- Seals a battery bay door on a container carrier against rain and salt spray.
- Door: 595 wide, 540 high, 8 mm corner radii. The seal stays on it when it is taken off.
- Datum: the middle of the door's lower edge.
- Opening in the cabinet: 545 wide, from 50 to 515 above the datum, 10 mm corner radii. A stiffening bar on the door enters it with 4 mm of play.
- Two screws with 12 mm shoulders pass through at 197.5 either side and 30 up. Their shoulders hold the door 4 mm off the cabinet's face.
- Two compression latches, welded on at the door's top edge 217.5 either side, pull it shut there.
- The door is opened for battery service and must seal again afterwards.
- Yearly quantity: 200.

The screws' shoulders fix the gap at 4 mm along the bottom, and the latches must be welded on so that they draw the top in to the same gap. The seal's free thickness then sets its squeeze. At 6 mm it is pressed by a third, enough to follow an uneven sheet without being crushed flat. Closed-cell EPDM foam suits this, because it takes up no water and springs back.

The part is one flat frame, laser cut and glued to the door. Strips would leave four corner joints to leak. It fills the whole lap: 25 mm wide at the sides and top, and 50 mm at the bottom.

Both screws pass through that wider strip. Their holes are 12 mm, the size of the shoulders, so the foam closes round them. The inner edge follows the opening and stays clear of the stiffening bar.

The model, in FreeCAD:

```python
"""Middle gasket."""

import FreeCAD as App
import Part
from FreeCAD import Vector

DOOR_LAP = 25
GASKET_T = 6
SHOULDER_D = 12
CABINETS = {
    "tall": dict(l=840, top=1170, doors=((0, 790),), low=330, high=1100, bolt_y=(-255, 255), bolt_z=(450, 1020), hole=(0, 1040)),
    "narrow": dict(l=410, top=1150, doors=((0, 370),), low=330, high=1100, bolt_y=(-120, 120), bolt_z=(620, 900), hole=(-120, 1040)),
    "long": dict(l=2725, top=935, doors=((-965, 650), (-302, 595), (302, 595), (965, 650)), low=310, high=850,
                 bolt_y=(-1250, -680, -45, 45, 680, 1250), bolt_z=(420, 700), hole=(-640, 850), packs=(-965, -302, 302, 965)),
    "short": dict(l=2380, top=935, doors=((0, 2280),), low=310, high=880,
                  bolt_y=(-1100, -595, -45, 45, 595, 1100), bolt_z=(420, 700), hole=(-550, 850), packs=(-825, -275, 275, 825)),
}
DOOR_SCREW_IN = 100
DOOR_SCREW_UP = 30
SILL = 50


def holes(d, *places):
    """Round holes through the gasket."""
    return [Part.makeCylinder(d / 2, GASKET_T, Vector(x, y, -GASKET_T / 2)) for x, y in places]


def rounded_plate(w, h, r, y):
    """Plate with rounded corners, centred on x, its low side at y."""
    plate = Part.makeBox(w, h, GASKET_T, Vector(-w / 2, y, -GASKET_T / 2))
    corners = [e for e in plate.Edges if e.BoundBox.ZLength > GASKET_T / 2]
    return plate.makeFillet(r, corners)


def door_screws(width):
    if width < 400:
        return [0]
    count = 2 if width < 1000 else 6
    return [(k / (count - 1) - 0.5) * (width - 2 * DOOR_SCREW_IN) for k in range(count)]


kind = "long"
width = CABINETS["long"]["doors"][1][1]

cab = CABINETS[kind]
height = cab["high"] - cab["low"]
gasket = rounded_plate(width, height, 8, 0)
window = rounded_plate(width - 2 * DOOR_LAP, height - DOOR_LAP - SILL, 10, SILL)
screws = holes(SHOULDER_D, *[(at, DOOR_SCREW_UP) for at in door_screws(width)])

result = gasket.cut([window] + screws)
Part.show(result)
```
